Users fill the water tank of a mopping robot through a hole in the top of its bin unit. This part shuts the hole.

- Datum: the hole's axis at the upper face of the ABS post round it (mm).
- Hole: 12.6 across at the top, narrowing to 12.0 at a depth of 28.
- The post is 15.6 across. A lid 1.8 thick lies on it, with a 15 mm opening round the hole.
- Nothing may stand above the lid, because the unit slides into a close bay.
- A pump draws water from the tank, so air must get in while the plug is shut.
- Clean water with a little detergent; opened by hand before each mopping.
- Make 100,000 a year.

Silicone seals a drafted plastic hole with little force, stands detergent and keeps its shape after many openings. It is pressed in a simple two-part mould that opens at the flange.

The stem is 12.7 mm across where the hole measures about 12.5, so it is squeezed by up to 0.2 mm. Over its last 2 mm it tapers to 11.6, which leads it in. It is hollow from below with a wall of about 2 mm, so that it gives way easily when pushed in.

The flange is 14.4 mm across and 1.7 mm thick. It rests on the post and ends 0.1 mm below the lid's surface. Lying so flush, a plain round flange would give no grip: only 0.3 mm is free round the edge, while a fingernail is about 0.5 mm thick, and the post lies under the whole flange, so that a nail would find nothing to hook under. The flange therefore has a flat tab toward the unit's rear, 1.7 mm thick, 8 mm wide and reaching 11 mm from the axis, which is 3.2 mm beyond the post. The lid's designer is asked for a notch for it in the lid's opening, 10 mm wide and reaching 16 mm from the axis. The plug can't be used before the lid has this notch: in the plain 15 mm opening the tab would lie on the lid, stand 1.7 mm above it and keep the plug from shutting. The unit is hollow behind the post and open at its rear, so a nail can hook under the tab's end through the notch, or a fingertip can push it up from below. Water spilt in filling can run through the notch into this hollow, and has to be tipped out at the rear.

A 1.3 mm hole through the middle lets air in as the pump draws. A few drops can leave there if the full tank is turned over.

The model, in build123d:

```python
"""Tank plug."""

import math
from build123d import *

def polar(r, angle, about=(0, 0)):
    return about[0] + r * math.cos(math.radians(angle)), about[1] + r * math.sin(math.radians(angle))


def spun(profile, at=(0, 0), start=90):
    """The (r, z) profile revolved about an upright axis."""
    face = Face(Wire.make_polygon([(*polar(r, start), z) for r, z in profile]))
    return Solid.revolve(face, 360, Axis.Z).moved(Location((*at, 0)))


def join(*solids):
    add([s for solid in solids for s in solid.solids()])


def turn(profile, at=(0, 0)):
    join(spun(profile, at))


with BuildPart() as p:
    turn([(0.65, 1.7), (7.2, 1.7), (7.2, 0), (6.35, 0), (6.35, -4), (5.8, -6), (4.4, -6), (4.4, -0.2), (0.65, -0.2)])  # the small hole vents the tank
    join(Solid.make_box(8, 6, 1.7, Plane((-4, 5, 0))))  # pull tab toward the unit's rear; it needs a notch in the lid

result = p.part
```
